In a spraying drone, the flight electronics sit above an open well in the moulded body, under a canopy. This part carries them.

- Supports: four M3 inserts in one plane, at x = ±57, y = ±37 from the well's centre.
- The well is 122 mm across in both directions. Leads rise out of it at front and rear (±y), so at least 15 mm must stay open there.
- Units, each on a self-adhesive foam pad: controller 48 × 72 mm at the centre; power module 36 × 52 mm at x = −44; receiver 36 × 50 mm at x = +44. Long sides lie along y. Together they weigh about 150 g.
- Screw heads are 5.7 mm across and must stay reachable beside the units.
- Landings at 3 g; some damp, no direct spray.
- Every gram counts. 4,000 a year.

Three light boxes on foam pads need a flat, stiff surface across a 122 mm well, and nothing else. A flat blank does that without a mould, so I laser it from 2 mm 5052-H32 sheet, tumble the edges and anodise it against damp.

The plate is 128 × 86 mm. The length carries it past the four supports. The width gives the 72 mm controller its seat and leaves 18 mm of the well open at front and rear for the leads. The screw holes are 3.4 mm, at ±57 and ±37. The side units end at y = ±26, so the screw heads stay clear of them.

Six slots of 22 × 10 mm take out about 6 g of some 59 g. The foam pads bridge them. The corners are rounded to 6 mm.

The part in FreeCAD (millimetres):

```python
"""Controller plate."""

import FreeCAD as App
import Part
from FreeCAD import Vector

CLEAR = {3: 3.4, 4: 4.5}
PLATE_SCREW = (57, 37)
AVIONICS_PLATE, AVIONICS_T = (128, 86), 2
QUADRANTS = ((1, 1), (-1, 1), (-1, -1), (1, -1))
PLATE_SCREWS = [(sx * PLATE_SCREW[0], sy * PLATE_SCREW[1]) for sx, sy in QUADRANTS]


def slot(x, y, length, width, height):
    """Slot along x, centred on (x, y), standing on z = 0."""
    r = width / 2
    c = length / 2 - r
    wire = Part.Wire([
        Part.LineSegment(Vector(x - c, y - r, 0), Vector(x + c, y - r, 0)).toShape(),
        Part.Arc(Vector(x + c, y - r, 0), Vector(x + c + r, y, 0), Vector(x + c, y + r, 0)).toShape(),
        Part.LineSegment(Vector(x + c, y + r, 0), Vector(x - c, y + r, 0)).toShape(),
        Part.Arc(Vector(x - c, y + r, 0), Vector(x - c - r, y, 0), Vector(x - c, y - r, 0)).toShape(),
    ])
    return Part.Face(wire).extrude(Vector(0, 0, height))


length, width = AVIONICS_PLATE
plate = Part.makeBox(length, width, AVIONICS_T, Vector(-length / 2, -width / 2, 0))
plate = plate.makeFillet(6, [e for e in plate.Edges if e.BoundBox.ZLength > AVIONICS_T / 2])

cuts = [Part.makeCylinder(CLEAR[3] / 2, AVIONICS_T, Vector(x, y, 0)) for x, y in PLATE_SCREWS]
cuts += [slot(x, y, 22, 10, AVIONICS_T) for x in (-44, 0, 44) for y in (-13, 13)]
plate = plate.cut(Part.makeCompound(cuts))

result = plate
Part.show(result)
```
